Front piece of an RJ45 jack: it guides the plug, holds its latch and spaces eight spring contacts. Origin at the centre of the front plane; y back, z up, mm.

1. Plate at most 14.5 x 16. The metal body starts at y 1.3, with side notches 3.4 high at z 5, 1.25 deep, to y 4.1.
2. Port 11.9 wide, z -4.2 to 2.6. Latch openings 6.3 wide to z -6 and 4.06 to z -7.1; catch at y 2.4. The plug's body needs room to y 8.4, its nose (|x| under 3.15, below z -1.4) to 10.7.
3. Body's bore below z 2.6: x ±5.95, floor z -6, deepened to z -7.25 within x ±5.25. Body ledges in the deeper part: x ±3.2 to ±5.2, tops z -6.4, y 4.15 to 8.6. Pass 76 N plug pull to them. The contacts' holder, fitted later, has feet over this part's rear: x ±4.85 to ±5.9, undersides z 1.75, from y 9.6 back.
4. Contact tips: 0.5 wide, pitch 1.02, y 10.2; undersides move from z 0.6 to 1.5.
5. Earthing leaves, 2.7 high at z -0.6, in body grooves 2.8 high that reach out to x ±6.5: tips at x ±6.5, y 1.6, kept clear of the plug; feet at y 11.5, against a circuit board at y 11.6.
6. V-0; 500,000 yearly.

PC-ABS V0 is moulded with the port, latch shoulders and contact comb in one piece, so their positions don't depend on assembly.

The plug's pull runs from the shoulders along two floor rails to barbs at y 8.7, just behind the body's ledges. Each barb is 2.0 wide and overlaps its ledge by 0.57: 76 / (2 x 2.0 x 0.57) = 33 MPa. The holder's feet, 0.05 above the rear wall, keep the barbs from lifting off the ledges. Tabs in the body's notches locate the upper edge.

Plug stops stand at y 8.6. Behind them, comb slots 0.6 wide leave 0.05 on each side of a contact. Their floors at z 0.6 hold the tips at rest, and their walls reach z 1.7, above the highest lift.

Small keepers behind the plate cover the leaves' tips, and posts at the rear trap their feet. The barbs need side slides in the mould.

The part in CadQuery (millimetres):

```python
"""Face."""

import cadquery as cq
from math import radians, tan

DRAFT = 0.5
PLAY = 0.05
FACE_W, FACE_H, FACE_T, CORNER_R = 14.5, 16, 1.3, 0.5
PORT_W, PORT_H, PORT_FLOOR = 11.9, 6.8, -4.2
PORT_ROOF = PORT_FLOOR + PORT_H
SLOT_W, SLOT_Z, NOTCH_W, NOTCH_Z = 6.3, -6, 4.06, -7.1  # the bar under the notch is 0.9 high
CATCH_Y, STOP_Y, STOP_Z, NOSE_Z = 2.4, 8.6, -2.9, -1.4
PINS_X = [(k - 3.5) * 1.02 for k in range(8)]
COMB_Y, COMB_BACK, COMB_SLOT, FLUTE_D = 9.6, 10.7, 0.6, 0.1
COMB_Z, COMB_TOP, COMB_MOUTH = 0.6, 1.7, 0.75
TAB_Y, TAB_Z, TAB_H, TAB_T, TAB_R = 4.1, 5, 3.4, 1.2, 0.6
KEEL_Z, BARB_Y, BARB_H, BARB_LAND, POST_X, POST_W, HEEL_Y = -6.4, 8.7, 0.6, 0.7, 5.55, 1.1, 4
EAR_IN = 5.25
GAP = 0.15
LEAF_T = 0.1
LEAF_W = 2.7
LEAF_Z = -0.6
KEEPER_Y, KEEPER_H, KEEPER_T = 2.1, 1.2, (0.5, 0.25)  # the face's rim is too thin for a pocket round a leaf's tip
BOARD_Y = 11.6


def across(y):
    """The plane across the plug's axis at y; its normal points to the front."""
    return cq.Workplane("XZ", origin=(0, y, 0))


def span(y, u0, u1, v0, v1):
    """A rectangle between its limits, on the plane across the axis at y."""
    return across(y).moveTo((u0 + u1) / 2, (v0 + v1) / 2).rect(u1 - u0, v1 - v0)


side, post_end = PORT_W / 2 - PLAY, BOARD_Y - LEAF_T - 2 * PLAY

face = (
    across(0)
    .rect(FACE_W, FACE_H)
    .extrude(-FACE_T)
    .edges("|Y")
    .fillet(CORNER_R)
    .faces("<Y")
    .edges()
    .fillet(0.3)
)

# tabs
tab = (
    cq.Workplane("XY")
    .box(TAB_T, TAB_Y - PLAY - FACE_T, TAB_H - 2 * PLAY, centered=(False, False, True))
    .edges("|X and >Y")
    .fillet(TAB_R)
    .translate((FACE_W / 2 - TAB_T, FACE_T, TAB_Z))
)
face = face.union(tab).union(tab.mirror("YZ"))

# rails, plug stops and rear wall
rail_top = PORT_FLOOR + (STOP_Y - FACE_T) * tan(radians(DRAFT))
rails = (
    cq.Workplane("YZ")
    .polyline([
        (FACE_T, SLOT_Z), (COMB_BACK, SLOT_Z), (COMB_BACK, COMB_TOP), (COMB_Y, COMB_TOP),
        (COMB_Y, STOP_Z), (STOP_Y, STOP_Z), (STOP_Y, rail_top), (FACE_T, PORT_FLOOR),
    ])
    .close()
    .extrude(side, both=True)
)
face = face.union(rails)

# heels, keels and barbs, which carry the plug's pull from the shoulders into the body
keels = (
    cq.Workplane("YZ")
    .polyline([
        (FACE_T, SLOT_Z), (FACE_T, NOTCH_Z), (CATCH_Y + 0.3, NOTCH_Z), (HEEL_Y, KEEL_Z),
        (BARB_Y, KEEL_Z), (BARB_Y, KEEL_Z - BARB_H), (BARB_Y + BARB_LAND, KEEL_Z - BARB_H),
        (COMB_BACK, KEEL_Z + 0.1), (COMB_BACK, SLOT_Z),
    ])
    .close()
    .extrude(EAR_IN - PLAY, both=True)
)
face = face.union(keels)

# room for the plug's latch and nose
room_h = NOSE_Z + FACE_H / 2
flare = (BOARD_Y - CATCH_Y) * tan(radians(DRAFT))
room = (
    across(CATCH_Y)
    .center(0, NOSE_Z - room_h / 2)
    .rect(SLOT_W, room_h)
    .workplane(offset=CATCH_Y - BOARD_Y)
    .rect(SLOT_W + 2 * flare, room_h + 2 * flare)
    .loft(ruled=True)
)
face = face.cut(room)

face = face.cut(span(0, -PORT_W / 2, PORT_W / 2, PORT_FLOOR, PORT_ROOF).extrude(-FACE_T))

# the notch leaves the two shoulders that the plug's latch catches behind
face = face.cut(span(0, -SLOT_W / 2, SLOT_W / 2, SLOT_Z, 0).extrude(-CATCH_Y))
face = face.cut(span(0, -NOTCH_W / 2, NOTCH_W / 2, NOTCH_Z, 0).extrude(-CATCH_Y))

# posts that trap the leaves' feet in front of the board
posts = (
    across(COMB_BACK)
    .pushPoints([(s * (POST_X - POST_W / 2), LEAF_Z) for s in (-1, 1)])
    .rect(POST_W, LEAF_W)
    .extrude(COMB_BACK - post_end)
)
face = face.union(posts)

# keepers that hold the leaves' tips in their grooves, out of the plug's way
wall = PORT_W / 2
keeper = (
    cq.Workplane("XY", origin=(0, 0, LEAF_Z))
    .polyline([
        (wall, FACE_T), (wall + KEEPER_T[0], FACE_T), (wall + KEEPER_T[1], KEEPER_Y), (wall, KEEPER_Y),
    ])
    .close()
    .extrude(KEEPER_H / 2, both=True)
)
face = face.union(keeper).union(keeper.mirror("YZ"))

# the leaves slide in past the wall, along the body's grooves
groove = span(COMB_Y, POST_X, PORT_W, LEAF_Z - LEAF_W / 2 - GAP, COMB_TOP).extrude(COMB_Y - COMB_BACK)
face = face.cut(groove).cut(groove.mirror("YZ"))

# comb that keeps the contacts' tips apart over their whole lift; they rest on its floor, preloaded
comb = across(COMB_Y)
for x in PINS_X:
    comb = comb.polyline([
        (x + COMB_SLOT / 2, COMB_Z), (x + COMB_SLOT / 2, COMB_TOP - 0.25), (x + COMB_MOUTH / 2, COMB_TOP),
        (x - COMB_MOUTH / 2, COMB_TOP), (x - COMB_SLOT / 2, COMB_TOP - 0.25), (x - COMB_SLOT / 2, COMB_Z),
    ]).close()
face = face.cut(comb.extrude(COMB_Y - COMB_BACK))

# its slots run on down the wall as flutes
flutes = (
    across(COMB_Y)
    .pushPoints([(x, (STOP_Z + COMB_Z) / 2) for x in PINS_X])
    .rect(COMB_SLOT, COMB_Z - STOP_Z)
    .extrude(-FLUTE_D)
)
face = face.cut(flutes)

result = face
```
